When a picker's arm is fully up, a spring-loaded pin must catch it without any command, and this stud is what the pin catches. It stands on the arm's end plate, which is 10 mm thick and open from below.

From the plate's upper face: the pin is 8 mm thick and lies horizontally with its axis 9 mm up. Its tip has a 1.5 mm chamfer, rests 6 mm from the stud's axis and can be pushed back by 10 mm. The arm rises from below the pin, so the stud has to push it aside. An inductive switch of 4 mm range looks down the stud's axis from 26 mm above the plate and must see it when the arm is up.

The pin may have to carry 245 N, if air is switched on against it. One per machine, 800 a year.

The pin needs a ledge to catch under and a slope to ride over. Both are round, so the stud is turned from C45 bar and works at any angle about its axis.

From the top, a cone widens from 10 to 22 mm over 8 mm of height and pushes the pin back. The pin then springs in under the head and ends 1 mm short of the 10 mm neck. The head's underside is 13.3 mm above the plate, 0.3 mm clear of the pin, so the pin can drop in. It overlaps the head by 5 mm, of which 3.5 mm bear, behind the chamfer.

The flat top is 24.3 mm up, which leaves 1.7 mm to the switch.

An M8 thread screws into the plate and leaves room for a lock nut below. A 16 mm collar bears on the plate. Its 13 mm spanner flats are there and not on the cone, which stays whole all round. The load acts 9.25 mm off the axis, in the middle of those 3.5 mm: 2.3 N m on the 6.2 mm thread relief gives about 97 MPa in bending and 8 in tension.

The model, in CadQuery:

```python
"""Lock stud. Origin on the end plate. Its cone, which is whole all round, pushes the lock pin aside on the way up."""

import cadquery as cq

ARM_END = -134
LOCK_PIN_Z = -125
LOCK_PIN_D = 8
LOCK_THREAD = 15.5
LOCK_COLLAR = (16, 4)


def lathe(points):
    """Revolves a half section (radius, z) about z."""
    return cq.Workplane("XZ").polyline(points).close().revolve(360, (0, 0), (0, 1))


def flats(z0, z1, across):
    return (
        cq.Workplane("XY", origin=(0, 0, z0))
        .pushPoints([(side * across * 3 / 4, 0) for side in (-1, 1)])
        .rect(across / 2, 2 * across)
        .extrude(z1 - z0)
    )


neck, (d, collar) = LOCK_PIN_Z + LOCK_PIN_D / 2 + 0.3 - ARM_END, LOCK_COLLAR
part = lathe([(0, -LOCK_THREAD), (3, -LOCK_THREAD), (4, 1 - LOCK_THREAD), (4, -2), (3.1, -2), (3.1, 0), (d / 2, 0), (d / 2, collar), (5, collar), (5, neck), (11, neck), (11, neck + 3), (5, neck + 11), (0, neck + 11)])
part = part.cut(flats(0, collar, 13))

result = part
```
